- Foot for a Coriolis flow meter that loses accuracy when it shakes. The foot should weigh at least twice the meter's 0.9 kg.
- Datum: centre of the foot's underside, on a 6 mm deck; x along, y to the back, mm.
- The meter's base must sit 30 above the deck, to line up with a fixed cradle. Its M4 threads, 7 deep, are at x -70 and -10, y 7, and open downward.
- Deck screws: M5 from below at x -104 and 60, y 0.
- A small sensor is screwed on top, beside the meter, by M3 at x -23 and -5, y -11.
- Room on the deck: 250 x 45.
- Solvent drips are likely.
- One a year.

Mass comes first. Height is fixed at 30 mm, so the whole room of 250 x 45 in aluminium would give 0.9 kg, half of what is asked. Steel does it, and solvent drips make it stainless. I saw 236 mm off 40 x 30 bright bar, 303 because it drills and taps well. Less its holes that is about 274 cm³, or 2.2 kg. The bright faces need no milling, and the part is passivated.

The meter is screwed on from below. An M4 x 20 screw can't cross 30 mm, so each hole has an 8 mm counterbore 16 deep. The screw crosses the remaining 14 and enters the meter by 6 of its 7 mm. These heads are covered once the block is on the deck, so the meter goes on first.

The M5 deck threads are 8 mm deep from below, the sensor's M3 threads 7 from above. Two 10 mm holes cross the block near its ends.

The model, in build123d:

```python
"""Meter block. A heavy, stiff foot for the Coriolis meter."""

from build123d import *

UP = (0, 0, 1)
DOWN = (0, 0, -1)
RIGHT = (1, 0, 0)
BACK = (0, 1, 0)
FRONT = (0, -1, 0)
LOW, HIGH = (Align.CENTER, Align.CENTER, Align.MIN), (Align.CENTER, Align.CENTER, Align.MAX)
CUT = Mode.SUBTRACT
SIDES = (-1, 1)


def at(x, y, z, axis=UP, across=None):
    """A place whose z runs along axis and whose x runs along across."""
    return Location(Plane((x, y, z), x_dir=across or (BACK if axis[0] else RIGHT), z_dir=axis))


PITCH = {2: 0.4, 3: 0.5, 4: 0.7, 5: 0.8}
CLEARANCE = {2: 2.4, 3: 3.4, 4: 4.5, 5: 5.5}
BLOCK_X, BLOCK_Y, BLOCK_L, BLOCK_W, BLOCK_H = 122, 14, 236, 40, 30
BLOCK_CROSS_X, BLOCK_CROSS_Z, BLOCK_CROSS_D = (-92, 92), 18, 10
BLOCK_SCREWS = [(-104, 0), (60, 0)]
METER_X = 82
METER_Y = 21
METER_SCREWS = [(METER_X - BLOCK_X + s * 30, METER_Y - BLOCK_Y) for s in SIDES]
METER_COUNTERBORE, METER_COUNTERBORE_DEPTH = 8, 16
DETECTOR_X = 108
DETECTOR_Y = -3
DETECTOR_SCREWS = [(-9, 6), (9, 6)]
BLOCK_THREAD = 7  # depth of the sensor's M3 threads


def shifted(x, y, points):
    return [(x + u, y + v) for u, v in points]


def drilled(places, d, depth):
    with Locations(*places):
        Cylinder(d / 2, depth, align=HIGH, mode=CUT)


def tapped(places, size, depth):
    """Blind threads, drilled three pitches deeper."""
    drilled(places, size, depth)
    drilled(places, size - PITCH[size], depth + 3 * PITCH[size])


def level(points, z, axis=UP):
    return [at(x, y, z, axis) for x, y in points]


BLOCK_FOOT_TAPS = level(BLOCK_SCREWS, 0, DOWN)
BLOCK_DETECTOR_TAPS = level(shifted(DETECTOR_X - BLOCK_X, DETECTOR_Y - BLOCK_Y, DETECTOR_SCREWS), BLOCK_H)
BLOCK_CROSS_HOLES = [at(x, -BLOCK_W / 2, BLOCK_CROSS_Z, FRONT) for x in BLOCK_CROSS_X]
BLOCK_FOOT_THREAD = 8

with BuildPart() as mass:
    Box(BLOCK_L, BLOCK_W, BLOCK_H, align=LOW)
    drilled(BLOCK_CROSS_HOLES, BLOCK_CROSS_D, BLOCK_W)
    drilled(level(METER_SCREWS, 0, DOWN), CLEARANCE[4], BLOCK_H)
    drilled(level(METER_SCREWS, 0, DOWN), METER_COUNTERBORE, METER_COUNTERBORE_DEPTH)
    tapped(BLOCK_FOOT_TAPS, 5, BLOCK_FOOT_THREAD)
    tapped(BLOCK_DETECTOR_TAPS, 3, BLOCK_THREAD)

result = mass.part
```
